The body of a bench rack for 50 microtubes joins all its other pieces, and 20,000 are needed a year. Measured from the bench and the rack's middle, each end takes a 2 mm hole plate, underside at z = 34.7, from x = 2.25 to a concave end of radius 160.25 about x = 278, y ±53.75, with stiff hooks at x = 29 and 91, y = ±52.4, barbs 1 mm outward at z = 31.3; a 2 mm well plate from below, top at z = 7, from x = 3.85 to radius 160.75, y ±53.35; and a cap on the corners at z = 34.5, with hooks at (128, ±38) and (122.6, 0), barbs at z = 31.1, and pegs at (133, ±51.5) down to z = 30.3. Racks stack, each 35.7 mm above the one below, so the base, at z = 3, sinks 0.3 mm between the lower rack's caps, whose tops are at z = 39 and whose inner edges have radius 159 about x = 278. Nothing may come off at 30 N, gloved fingers 16 mm thick lift it by its ends, and it goes into baths at 60 °C.

Stiff hooks need rails that spring aside, and a bath rules out plain steel, so the frame is one acetal injection moulding. The tool parts at the shoulder, z = 34.5, the widest line, and the sides taper away from it.

The hole plates lie on a ledge inside the rails. Each well plate stops against a lip and is held by six catches, 1 mm proud, with square backs 0.25 mm below the plate. A slot above each catch lets the upper half of the tool form that back without a slide. The catches on the lower crossbar sit near its middle, where a slot between two thin walls lets them give.

Two pillars at y = ±26 join the upper and lower crossbars. Four windows, each made by a slide, open the sides and ends. The end windows are 21 mm high, which admits the fingers under handles 5.2 mm deep overall and 1.7 mm thick at the bottom of the thumb dish. The posts are cored from the top down to z = 21.5, and their pockets have slots to drain them. Below that, down to their cored heels at z = 9, the posts are solid and about 5 mm thick, beside pocket walls of about 2 mm, so the first mouldings are to be sawn through there and checked for voids.

The model, in CadQuery:

```python
"""Frame."""

import cadquery as cq
from math import radians, sqrt, tan

LENGTH, WIDTH, HEIGHT = 293, 115, 39
PITCH_X = 24
ROWS = 5
FIELD_X = ROWS * PITCH_X / 2  # middle hole of each field
BOW_X = 278  # centre of the arcs of end bars, plate ends and caps
PLAY, PLATE_T, ROOT_R, EDGE_R = 0.25, 2, 0.5, 0.5
DRAFT, SLIDE_DRAFT, SHUT_OFF = 1, 0.6, 3
SLIDE_LEAN = tan(radians(SLIDE_DRAFT))
BASE_Z, LIP_Z, SILL_Z, KERB_Z, KNEE_Z = 3, 7, 9.5, 10.2, 20
RAIL_Z, SHOULDER_Z, LEDGE_Z, TOP_Z = 31.3, 34.5, 34.7, 36.5
BASE_X, BASE_Y, SHOULDER_X, RAIL_BEVEL, CORNER_R = 128.7, 55.3, 139, 1.2, 1
POST_X, POST_FOOT_X, POST_Y, ARCH_R = 129.2, 125.1, 43, 157.5
HANDLE_R, HANDLE_Y, HANDLE_SLOPE = 130, 45.7, 15
DISH_X, DISH_Y, DISH_W, DISH_TIP_W = 138.6, 43, 6.6, 0.5
SEAT = (2, 54, 160, 2.5)
LEDGE = (3.3, 52.7, 160.8, 1.5)
LIP = (4.5, 51.5, 162.5, 0.5)
SOCKET = (3.6, 53.6, 160.5, 2.5)
LIP_GAP_L, LIP_GAP_W = 6, 3.2
PILLAR_Y, PILLAR_D, PILLAR_TOP_D, WEB_T, WEB_DROP = 26, 4.8, 3.7, 3.4, 0.3
PAD_L, PAD_W = 6, 2.6
GAP_Y, GAP_W, GAP_SLOPE = 22.5, 5.2, 2.1  # between the pillars, at the base
DRAIN_Y, DRAIN_L, DRAIN_W = 38.5, 15, 4.4
CATCH_X, CATCH_L, SLOT_W = 63, 16, 1.15
CATCH_BARB = 1
CROSS_CATCH_Y, CROSS_CATCH_L = 7, 8  # near the middle of the crossbar's thin walls, where they give
END_CATCH_ANGLE, END_CATCH_L = 5, 10  # about the bow's centre, either side of the end bar's middle, where it gives
REBATE_H = 0.6  # lets the base sink between the caps of the rack below
CHANNEL_IN_R, CHANNEL_OUT_R, CHANNEL_Z = 158, 148.4, 33.5
POCKET_X, POCKET_Y, POCKET_L, POCKET_W = 131, 51.5, 6, 8
POCKET_Z, POCKET_END_L, POCKET_END_W = 21.5, 2, 6.5
WEEP_W, WEEP_END_W, WEEP_L = 3, 1.5, 9.2
HEEL_CORE_X, HEEL_CORE_Y, HEEL_CORE_W, HEEL_CORE_L = 126.8, 46, 1.6, 4
SNAP_PLAY = 0.25
HOOK_W = 6
HOOK_LAND = 0.4
HOOK_ROOM = 2.5
CAP_HOOKS = ((128, -38), (122.6, 0), (128, 38))  # beside the posts and beyond the fingertips
WELL_PLATE_Z = LIP_Z - PLATE_T
CAP_IN_R = 159
CAP_SLOPE = 12
CAP_X = BOW_X - CAP_IN_R


def level(z, x=0, y=0):
    return cq.Workplane("XY", origin=(x, y, z))


def drafted(base, sketch, height, taper):
    """Tapered extrusion of a sketch whose corners stay sharp; a negative taper widens it."""
    solids = []
    for face in sketch:
        foot = face.outerWire()
        rim = foot.offset2D(-abs(height) * tan(radians(taper)), "intersection")[0]
        rim = rim.translate(cq.Vector(0, 0, height))
        solids.append(cq.Solid.makeLoft([foot, rim]).moved(cq.Location(base.plane)))
    return base.newObject(solids)


def turned(part):
    """The same at the other end."""
    return part.rotate((0, 0, 0), (0, 0, 1), 180)


def symmetric(half):
    return half + [(-x, y) for x, y in reversed(half)] + half[:1]


def bay(inner, half, radius, corner, play=0):
    """Outline of a bay or its plate, about the middle hole."""
    return (
        cq.Sketch()
        .push([(inner + play - FIELD_X + LENGTH / 4, 0)])
        .rect(LENGTH / 2, 2 * (half - play))
        .reset()
        .push([(BOW_X - FIELD_X, 0)])
        .circle(radius + play, mode="s")
        .reset()
        .vertices()
        .fillet(corner)
        .reset()
    )


def bow(inner, outer, half):
    """A strip between two arcs about the bow's centre."""
    return (
        cq.Sketch()
        .push([(BOW_X, 0)])
        .circle(inner)
        .circle(outer, mode="s")
        .reset()
        .push([(BOW_X / 2, 0)])
        .rect(BOW_X, 2 * half, mode="i")
        .reset()
    )


def catches():
    """Place and length of the catches of one well plate, on the wall of its socket, with x toward the plate."""
    z = WELL_PLATE_Z - SNAP_PLAY
    up = (0, 0, 1)
    rails = [(cq.Location((CATCH_X, side * SOCKET[1], z), up, -side * 90), CATCH_L) for side in (1, -1)]
    crossbar = [(cq.Location((SOCKET[0], side * CROSS_CATCH_Y, z)), CROSS_CATCH_L) for side in (1, -1)]
    end_bar = [
        (cq.Location((BOW_X, 0, z), up, 180 + side * END_CATCH_ANGLE) * cq.Location((SOCKET[2] - 0.05, 0, 0)), END_CATCH_L)
        for side in (1, -1)
    ]
    return rails + crossbar + end_bar


def catch(length):
    # Ramp below and a square back above
    nose = WELL_PLATE_Z - SNAP_PLAY - BASE_Z - 0.05
    return (
        cq.Workplane("XZ", origin=(0, length / 2 - 0.5, 0))
        .polyline([(-PLAY, 0), (-PLAY, -nose), (-0.05, -nose), (CATCH_BARB, -HOOK_LAND / 2), (CATCH_BARB, 0)])
        .close()
        .extrude(length - 1)
    )


def side_window():
    """Opening of a long side, with the room between the crossbars as far as the pillar."""
    post_x = POST_X - (WIDTH / 2 - PILLAR_Y) * SLIDE_LEAN
    bar_x = LIP[0] + 2
    profile = (
        cq.Sketch()
        .polygon(symmetric([(POST_FOOT_X, SILL_Z), (post_x, KNEE_Z), (post_x, RAIL_Z)]))
        .vertices()
        .fillet(ROOT_R)
        .reset()
    )
    plan = cq.Sketch().polygon(symmetric([(bar_x - 1, PILLAR_Y), (bar_x, POST_Y - (SHOULDER_X - bar_x) * SLIDE_LEAN),
                                          (SHOULDER_X, POST_Y), (SHOULDER_X, WIDTH)]))
    window = drafted(cq.Workplane("XZ", origin=(0, PILLAR_Y, 0)), profile, -WIDTH / 2, -SLIDE_DRAFT)
    return window.intersect(level(0).placeSketch(plan).extrude(HEIGHT))


def end_window():
    """Opening under a handle."""
    start = BOW_X - LIP[2]
    profile = (
        cq.Sketch()
        .push([(0, (KERB_Z + RAIL_Z) / 2)])
        .rect(2 * (POST_Y - (SHOULDER_X - start) * SLIDE_LEAN), RAIL_Z - KERB_Z)
    )
    return drafted(cq.Workplane("YZ", origin=(start, 0, 0)), profile, WIDTH / 2, -SLIDE_DRAFT)


def room():
    """Space between the tiers, at one end."""
    return level(SILL_Z, FIELD_X).placeSketch(bay(-1, POST_Y + 1, LEDGE[2] + 0.1, ROOT_R)).extrude(RAIL_Z - SILL_Z)


def post_pockets():
    # Coring of two posts; a slot down to each floor drains it into the end window
    outlines = []
    for z, x, length, width, weep, reach in ((TOP_Z, POCKET_X, POCKET_L, POCKET_W, WEEP_W, WEEP_L),
                                             (POCKET_Z, POCKET_X + 0.25, POCKET_END_L, POCKET_END_W, WEEP_END_W, WEEP_L - 0.4)):
        corners = [(0, width / 2), (0, -reach), (weep, -reach), (weep, -width / 2), (length, -width / 2), (length, width / 2)]
        outlines.append(cq.Wire.makePolygon([cq.Vector(x - 0.1 + u, POCKET_Y + v, z) for u, v in corners], close=True))
    return cq.Workplane(obj=cq.Solid.makeLoft(outlines)).mirror("XZ", union=True)


def top_hollows():
    """All that is sunk into one end of the frame from above."""
    # Seat and ledge of the hole plate; the ledge is open over the catches and between the pillars
    hollows = drafted(level(LEDGE_Z, FIELD_X), bay(*SEAT), PLATE_T, -DRAFT)
    ledge = (
        bay(*LEDGE)
        .push([(CATCH_X - FIELD_X, 0)])
        .rect(CATCH_L + 1, 2 * SEAT[1])
        .reset()
        .push([
            cq.Location((BOW_X - FIELD_X, 0, 0), (0, 0, 1), 180 + side * END_CATCH_ANGLE) * cq.Location((SEAT[2] + 1, 0, 0))
            for side in (-1, 1)
        ])
        .rect(2, END_CATCH_L + 2)
        .reset()
        .clean()
    )
    hollows = hollows.union(drafted(level(LEDGE_Z, FIELD_X), ledge, RAIL_Z - LEDGE_Z, DRAFT))
    hollows = hollows.union(drafted(level(RAIL_Z), cq.Sketch().rect(PITCH_X, 2 * PILLAR_Y), HEIGHT - RAIL_Z, -DRAFT))
    # Channel under the cap, with the windows for its hooks
    channel = bow(CHANNEL_IN_R, CHANNEL_OUT_R, HANDLE_Y - 2)
    hollows = hollows.union(drafted(level(CHANNEL_Z), channel, HEIGHT - CHANNEL_Z, -DRAFT))
    hooks = (
        cq.Sketch()
        .push([(x + PLAY - HOOK_ROOM / 2, y) for x, y in CAP_HOOKS])
        .rect(HOOK_ROOM, HOOK_W + 2 * PLAY)
    )
    hollows = hollows.union(drafted(level(RAIL_Z), hooks, CHANNEL_Z - RAIL_Z, -DRAFT))
    hollows = hollows.union(post_pockets())
    # Thumb dish of the handle, a quarter as deep as it is wide
    dish = (
        cq.Workplane("XZ", origin=(DISH_X, DISH_Y, TOP_Z))
        .moveTo(0, 0.75 * DISH_TIP_W)
        .circle(1.25 * DISH_TIP_W)
        .workplane(offset=DISH_Y)
        .moveTo(0, 0.75 * DISH_W)
        .circle(1.25 * DISH_W)
        .workplane(offset=DISH_Y)
        .moveTo(0, 0.75 * DISH_TIP_W)
        .circle(1.25 * DISH_TIP_W)
        .loft()
    )
    hollows = hollows.union(dish)
    # Slots over the catches; the end bar's lip gets two as well
    for place, length in catches():
        slot = cq.Sketch().push([(SLOT_W / 2 - 0.05, 0)]).rect(SLOT_W, length)
        height = KERB_Z - (WELL_PLATE_Z - SNAP_PLAY)
        hollows = hollows.union(drafted(cq.Workplane(cq.Plane(place)), slot, height, -SHUT_OFF))
    return hollows


def under_hollows():
    """All that is sunk into one end of the frame from below."""
    # Socket of the well plate, and the lip that it lies against
    hollows = level(BASE_Z, FIELD_X).placeSketch(bay(*SOCKET)).extrude(LIP_Z - BASE_Z, taper=DRAFT)
    gap_x = POST_FOOT_X - ROOT_R - FIELD_X - LIP_GAP_L / 2
    gap_y = LIP[1] - LIP_GAP_W / 2
    lip = bay(*LIP).push([(gap_x, -gap_y), (gap_x, gap_y)]).rect(LIP_GAP_L, LIP_GAP_W).reset().clean()
    hollows = hollows.union(level(LIP_Z, FIELD_X).placeSketch(lip).extrude(SILL_Z - LIP_Z, taper=DRAFT))
    # Arch of the end bar, and the drain in the crossbar
    arch = bow(ARCH_R, HANDLE_R, POST_Y - 0.5)
    hollows = hollows.union(level(BASE_Z).placeSketch(arch).extrude(KERB_Z - BASE_Z, taper=DRAFT))
    hollows = hollows.union(level(BASE_Z, 0, DRAIN_Y).rect(DRAIN_W, DRAIN_L).extrude(KERB_Z - BASE_Z, taper=DRAFT))
    # Rebate that clears the cap of the rack below, and coring of the posts' heels
    rebate = bow(CAP_IN_R + PLAY, HANDLE_R, WIDTH / 2)
    hollows = hollows.union(level(BASE_Z).placeSketch(rebate).extrude(REBATE_H, taper=CAP_SLOPE))
    heels = (
        level(BASE_Z, HEEL_CORE_X)
        .pushPoints([(0, -HEEL_CORE_Y), (0, HEEL_CORE_Y)])
        .rect(HEEL_CORE_W, HEEL_CORE_L)
        .extrude(SILL_Z - BASE_Z - 0.5, taper=DRAFT)
    )
    hollows = hollows.union(heels)
    # Groove under the crossbar, open to both sockets at the drain
    groove = (
        cq.Sketch()
        .rect(DRAIN_W + 0.4, 2 * LIP[1])
        .push([(0, DRAIN_Y)])
        .rect(2 * LIP[0], DRAIN_L + 1)
        .reset()
        .clean()
    )
    return hollows.union(level(BASE_Z).placeSketch(groove).extrude(LIP_Z - BASE_Z, taper=DRAFT))


def pillar_gap():
    """Opening between the pillars, which goes on down through the lower crossbar."""
    return level(BASE_Z).rect(GAP_W, 2 * GAP_Y).extrude(RAIL_Z - BASE_Z, taper=GAP_SLOPE)


handle_end_x = LENGTH / 2 - HANDLE_R + sqrt(HANDLE_R**2 - HANDLE_Y**2)
outline = (
    cq.Sketch()
    .segment((handle_end_x, HANDLE_Y), (CAP_X + 2, HANDLE_Y))
    .segment((CAP_X + 2, HANDLE_Y), (CAP_X + 2, -HANDLE_Y))
    .segment((CAP_X + 2, -HANDLE_Y), (handle_end_x, -HANDLE_Y))
    .arc((handle_end_x, -HANDLE_Y), (LENGTH / 2, 0), (handle_end_x, HANDLE_Y))
    .assemble()
    .reset()
)
handle = (
    level(SHOULDER_Z)
    .placeSketch(outline)
    .extrude(TOP_Z - SHOULDER_Z, taper=SHUT_OFF)
    .faces(">Z")
    .edges(">X")
    .fillet(EDGE_R)
    .union(drafted(level(SHOULDER_Z), outline, RAIL_Z - SHOULDER_Z, HANDLE_SLOPE))
)

# Tapered body up to the shoulder, bevelled rim above it
frame = (
    level(BASE_Z)
    .rect(2 * BASE_X, 2 * BASE_Y)
    .workplane(offset=SHOULDER_Z - BASE_Z)
    .rect(2 * SHOULDER_X, WIDTH)
    .loft()
    .edges(">>Z[1]")
    .fillet(CORNER_R)
)
rim = (
    level(SHOULDER_Z)
    .rect(2 * POST_X, WIDTH)
    .workplane(offset=TOP_Z - SHOULDER_Z)
    .rect(2 * POST_X - 0.3, WIDTH - 2 * RAIL_BEVEL)
    .loft()
)
frame = frame.union(rim)

# Both ends alike
frame = frame.union(handle).union(turned(handle))
for hollow in (room(), side_window(), end_window(), top_hollows(), under_hollows()):
    frame = frame.cut(hollow).cut(turned(hollow))
barbs = cq.Workplane().newObject([catch(length).val().moved(place) for place, length in catches()])
frame = frame.union(barbs).union(turned(barbs))

# Two pillars between the crossbars, the bridge that joins them, and the sprue's pad
web = level(SILL_Z).rect(WEB_T, 2 * PILLAR_Y).extrude(TOP_Z - WEB_DROP - SILL_Z, taper=SLIDE_DRAFT)
pillar = cq.Workplane(
    obj=cq.Solid.makeCone(PILLAR_D / 2, PILLAR_TOP_D / 2, TOP_Z - LIP_Z - 1, cq.Vector(-PILLAR_Y, 0, LIP_Z + 1))
).rotate((0, 0, 0), (0, 0, 1), 90)
pad = level(TOP_Z - WEB_DROP).slot2D(PAD_L, PAD_W, 90).extrude(WEB_DROP)
frame = frame.union(web).union(pillar).union(turned(pillar)).cut(pillar_gap()).union(pad)

result = frame
```
